A freezer's front fascia has a steel tongue at each end that slides into the cabinet wall, and this part keeps a space free for it while foam rises round it and presses from outside. Measured from the back of the cabinet's front sheet and the inner face of its side panel, the tongue reaches 41.4 mm back, is 24 high and carries a nut for an M4 screw 29.4 back, whose tip stands 7.4 off the side panel. The part seals against both sheets; a plastic frame limits it to 11.9 off the side panel, and the roof lies 20.8 above the tongue's middle. The left and right ends each need one, 4,000 a year in all.

The two sheets already close two sides of the space, so the part is a trough open toward the side panel and at its front end. Foam can then enter only at the rims, which are sealed before foaming. It is injection moulded in ABS, a small part with a simple tool.

Inside it is 44.5 long, 28 high and 8.5 deep. That leaves the tongue about 3 at its tip and 2 above and below, and the screw's tip 1.1. Outside it is 10 deep, which clears the plastic frame by 1.9.

Walls are an even 1.5 with 1° of draft, and the corners are rounded inside and out, so it fills evenly and leaves the tool easily. The open front end leans 3°, so the steel that shuts off there does not rub as the tool closes. The lean leaves a wedge of 0.5 at most against the front sheet, which sealant fills.

Top and bottom are symmetrical, so one moulding fits both ends of the fascia.

The model, in CadQuery:

```python
"""Tongue pocket."""

import cadquery as cq

TONGUE_L = 42
TONGUE_H = 24
POCKET, POCKET_T = (TONGUE_L + 4, TONGUE_H + 7, 10), 1.5  # keeps the foam off a tongue
# leans for the mould's shut-off; sealant closes it on the cabinet's front sheet
POCKET_MOUTH = cq.Workplane("YZ").transformed(rotate=(3, 0, 0))


def trough(width, length, deep, wall):
    """A moulded cover that is open only toward z = 0."""
    outer, inner = (
        cq.Workplane("XY")
        .rect(width - 2 * inset, length - 2 * inset)
        .extrude(deep - inset, taper=1)
        .edges("not <Z")
        .fillet(wall + 1.2 - inset)
        for inset in (0, wall)
    )
    return outer.cut(inner)


pocket = trough(2 * POCKET[0], *POCKET[1:], POCKET_T).intersect(
    POCKET_MOUTH.rect(2 * POCKET[1], 4 * POCKET[2]).extrude(2 * POCKET[0])
)

result = pocket
```
